I need the piece that joins a robot arm's foot to its welded floor stand. Take the centre of its underside as datum. It lies on a steel plate 396 mm square and 22 mm thick. Four outrigger tubes, 42 mm across, butt against the stand's sides 198 mm from the centre, with their axes 8 mm above the datum, and they must be welded to this piece as well as to the plate.

The arm's foot rests on top on four corner pads that reach 145 mm from the centre. Four M16 screws on a 180 mm square come down through it and stand 25 mm out below the pads; they thread into your piece. A brake stop puts 480 N m on the joint. The stand's weight helps keep the arm upright, and it is used indoors. We build 60 a year.

The screws set the thickness. They reach 25 mm down, so I cut the seat from 30 mm S235, which welds readily, and tap the M16 holes right through. That thickness also brings the top 1 mm above the tubes, so each tube end lands on steel.

A full 396 mm square would do the job, but only the pads and tubes need support. A 300 mm disc holds the pads, and four lugs 50 mm wide run out to the plate's edge, leaving 4 mm beside each tube for weld. The lugs meet the disc in 6 mm radii. A 150 mm hole in the middle takes out about 4 kg and stays clear of the pads.

At 480 N m, two screws on one side pull about 1.3 kN each, which is little for M16. The profile is cut in one pass, and the top outer edge is broken by 0.5 mm for the paint.

CAD program (CadQuery, mm):

```python
"""Stand seat."""

import cadquery as cq

EDGE_BREAK = 0.5  # on the stand's cut edges
PLATE_SIDE = 396
SEAT_D, SEAT_T, SEAT_LUG = 300, 30, 50
SEAT_HOLE = 150
FOOT_BOLTS = 180


def reach(edge):
    center = edge.Center()
    return max(abs(center.x), abs(center.y))


def seat_outline():
    return (
        cq.Workplane("XY")
        .circle(SEAT_D / 2)
        .extrude(SEAT_T)
        .union(cq.Workplane("XY").rect(PLATE_SIDE, SEAT_LUG).extrude(SEAT_T))
        .union(cq.Workplane("XY").rect(SEAT_LUG, PLATE_SIDE).extrude(SEAT_T))
        .edges("|Z")
        .filter(lambda e: reach(e) < SEAT_D / 2)
        .fillet(6)
        .edges("|Z")
        .filter(lambda e: reach(e) > PLATE_SIDE / 2 - 1)
        .fillet(1.5)  # the lugs' corners
    )


seat = (
    seat_outline()
    .faces(">Z")
    .edges()
    .chamfer(EDGE_BREAK)
    .faces(">Z")
    .workplane(origin=(0, 0, SEAT_T))
    .hole(SEAT_HOLE)
    .faces(">Z")
    .workplane(origin=(0, 0, SEAT_T))
    .rarray(FOOT_BOLTS, FOOT_BOLTS, 2, 2)
    .hole(16)
)

result = seat
```
